- Half of a case for test-strip vials. Two halves hinge end to end; open, they lie on a table, and shut, they travel inside a robot's arm tunnel.
- Datum: hinge axis x = 0, y = 0 in the middle, parting plane z = 0.
- Tunnel: 130.4 mm bore, about 225 mm long at its floor. Its floor has two slots, 5 mm wide, 22 mm each side of the middle and closed at the front, about 18 mm inside the front mouth; they run back about 30 mm from there. The case must catch there and come free when lifted.
- Four vials at x = 28 and 88, y = ±20: body 32 mm, cap 34 mm with a 36 mm lip at its top, from 30 below the parting plane to 20 above.
- Their rack clips into one half with legs about 6 mm wide at x = 14 and 104, catching 9 mm below the plane.
- Carried daily, opened by hand.
- 6,000 a year, two per machine.

Both halves can come from one mould if the hinge matches itself. I put a tongue on one side of the middle and a fork on the other, 36 mm out, so that a second half turned round engages both. A 2 mm pin is pressed into each fork and runs free in the tongue.

The half is an ABS trough, 210 mm long, with a 2 mm wall and an outside radius of 54 mm. The vials' lowest corners lie 47 mm from the axis, so they clear the inside by 5 mm. The last 24 mm is a collar of 60 mm radius. It carries two lugs, 2.4 mm wide, which drop into the tunnel's slots. Two small feet near the hinge reach as low as the collar, so the trough lies level.

Slots in the side walls take the rack's legs. Slides form them and core the hinge holes. Posts at the collar hold two 6 x 2 mm magnets, which keep the case shut. In every half, north must face out beside the fork and south beside the tongue: the fork's side of one half meets the tongue's side of the other, and like poles would push the case open.

CAD program (FreeCAD, mm):

```python
"""Barrel half. Two of these are hinged end to end: the tongue of each lies in the fork of the other."""

import math
import FreeCAD as App
import Part
from FreeCAD import Vector

DRAFT = 0.6
BARREL_R, BARREL_LONG, BARREL_WALL, BARREL_COLLAR = 54, 210, 2, (60, 24)
BARREL_FEET, MAGNET, MAGNET_AT = (22, 15), (6, 2), (198, 54)
BARREL_KNUCKLE = (3, 6, 0.3)  # radius, width, play
BARREL_PIN, BARREL_GRIP, PIN_PLAY, BARREL_HINGE = (2, 18), 0.03, 0.25, 36
BARREL_LUG = (5, 2.4, 22)
SLOTS = (14, 104)
SLOT = (8, 6)
SLOT_TOP = -9
HANDS = (-1, 1)


def tan(angle):
    return math.tan(math.radians(angle))


def rib(wide, high, length, draft=DRAFT):
    """A drafted block, wide (x) by high (y) where it starts; each side moves out by its draft over length (up or down), or in if draft is negative."""
    more = abs(length) * tan(draft)
    x, z = wide / 2, high / 2
    wedge = Part.makeWedge(-x, 0, -z, -z - more, -x - more, x, abs(length), z, z + more, x + more)
    return wedge.rotated(Vector(0, 0, 0), Vector(1, 0, 0), math.copysign(90, length))


def trough(inset=0.0):
    """Half of the barrel with its collar, inset under its skin."""
    collar, wide = BARREL_COLLAR
    parts = []
    for r, start in ((BARREL_R, BARREL_KNUCKLE[0] + 0.4), (collar, BARREL_LONG - wide)):
        block = rib(BARREL_LONG - start - 2 * inset, 3 * r, -collar, draft=-1)
        block = block.translated(Vector((start + BARREL_LONG) / 2, 0, 0))
        parts.append(block.common(Part.makeCylinder(r - inset, BARREL_LONG + 1, Vector(0, 0, 0), Vector(1, 0, 0))))
    return parts[0].fuse(parts[1]).removeSplitter()


def barrel_slots():
    return [
        rib(*SLOT, 20)
        .rotated(Vector(0, 0, 0), Vector(1, 0, 0), -90 * hand)
        .translated(Vector(x, hand * (BARREL_R - 5), SLOT_TOP - SLOT[1] / 2))
        for x in SLOTS
        for hand in HANDS
    ]


def barrel_pin_holes():
    """The pin is pressed into the fork, and runs in the tongue of the other half."""
    return [
        Part.makeCylinder(d / 2, 45, Vector(0, hand * (BARREL_HINGE - 12), 0), Vector(0, hand, 0))
        for hand, d in ((1, BARREL_PIN[0] - BARREL_GRIP), (-1, BARREL_PIN[0] + PIN_PLAY))
    ]


def knuckle(y):
    """A hinge eye around the y axis, with its foot on the end of the barrel."""
    r, wide, _ = BARREL_KNUCKLE
    y -= wide / 2
    start, end = Vector(r, y, 0), Vector(0, y, -r)
    middle = Vector(-r * math.sqrt(0.5), y, r * math.sqrt(0.5))
    low, high = Vector(r + 1, y, -r), Vector(r + 1, y, 0)
    outline = Part.Wire([
        Part.Arc(start, middle, end).toShape(),
        Part.makeLine(end, low),
        Part.makeLine(low, high),
        Part.makeLine(high, start),
    ])
    return Part.Face(outline).extrude(Vector(0, wide, 0))


r, wide, play = BARREL_KNUCKLE
magnets = [Vector(MAGNET_AT[0], hand * MAGNET_AT[1], 0) for hand in HANDS]

hollow = trough(BARREL_WALL)
for place in magnets:  # a hollow post under each magnet
    foot = place + Vector(0, 0, -40)
    post = Part.makeCone(MAGNET[0] / 2 + 1.6, MAGNET[0] / 2 + 1.2, 41, foot)
    post = post.cut(Part.makeCone(MAGNET[0] / 2 - 0.9, MAGNET[0] / 2 - 0.5, 41, foot))
    hollow = hollow.cut(post)
half = trough().cut(hollow)

for place in magnets:
    depth = MAGNET[1] + 0.1
    half = half.cut(Part.makeCylinder((MAGNET[0] + 0.1) / 2, depth, place - Vector(0, 0, depth)))

added = []
for hand in HANDS:
    added.append(rib(1.6, 5, 9.2, draft=2).translated(Vector(BARREL_FEET[0], hand * BARREL_FEET[1], -BARREL_COLLAR[0])))
for hand in HANDS:  # lugs, which catch in the front mouth
    added.append(rib(*BARREL_LUG[:2], 5.2, draft=2).translated(Vector(MAGNET_AT[0], hand * BARREL_LUG[2], -BARREL_COLLAR[0])))
for y in (-BARREL_HINGE, BARREL_HINGE - wide - play, BARREL_HINGE + wide + play):
    added.append(knuckle(y))
half = half.multiFuse(added).removeSplitter()

for tool in barrel_pin_holes() + barrel_slots():
    half = half.cut(tool)

result = half.removeSplitter()
Part.show(result)
```
